Each end of a grapple's hydraulic cylinder has a steel eye, 40 mm outside, 52 mm wide and bored 25 mm, that swings on a steel pin ground to 19.86 mm. A replaceable bearing is needed between the two. It carries up to 26.4 kN while the pin turns in it by as much as 110°, slowly and in mud. Grease arrives through an M6 hole in the eye's wall, halfway along its width. The plates that hold the pin stand 1 mm from the eye's faces, and the bearing must not rub on them. Yearly need: 300.

Slow turning under high load in dirt suits a hard, greased steel sleeve. It is turned from 16MnCr5, case-hardened and then ground, because hardening distorts it.

The outside is 25.06 mm, a 0.06 mm press fit in the eye. Pressing closes the 20 mm bore by about 0.04 mm, which leaves 0.10 mm round the pin for grease. A length of 50 mm keeps both ends 1 mm inside the eye, so the eye's faces meet the plates first. Without the groove and chamfers, 46 mm of length carries load: 26.4 kN / (20 × 46) = 29 MPa.

A 5 mm hole through one side lines up with the eye's grease hole. It opens into a groove 3 mm wide and 0.5 mm deep, which takes the grease right round the pin. Chamfers of 0.5 mm lead the bush and the pin in.

The model, in CadQuery:

```python
"""Eye bush."""

import cadquery as cq

EDGE = 0.5  # lead-in on bores and bush ends
PRESS = 0.06  # ground bush in a reamed seat
PIN_D, SEAT_D = 20, 25
EYE_D = 40
EYE_BUSH_L = 50
GREASE_WAY_D = 5
GREASE_GROOVE_W, GREASE_GROOVE_DEPTH = 3, 0.5


def bush(d, seat, length):
    groove = (
        cq.Workplane("XY", origin=(0, 0, (length - GREASE_GROOVE_W) / 2))
        .circle(d / 2 + GREASE_GROOVE_DEPTH)
        .extrude(GREASE_GROOVE_W)
    )
    return (
        cq.Workplane("XY")
        .circle((seat + PRESS) / 2)
        .circle(d / 2)
        .extrude(length)
        .faces("<Z or >Z")
        .edges()
        .chamfer(EDGE)
        .cut(groove)
    )


grease_way = (
    cq.Workplane("XZ", origin=(0, 0, EYE_BUSH_L / 2))
    .circle(GREASE_WAY_D / 2)
    .extrude(-EYE_D / 2)
)

result = bush(PIN_D, SEAT_D, EYE_BUSH_L).cut(grease_way)
```
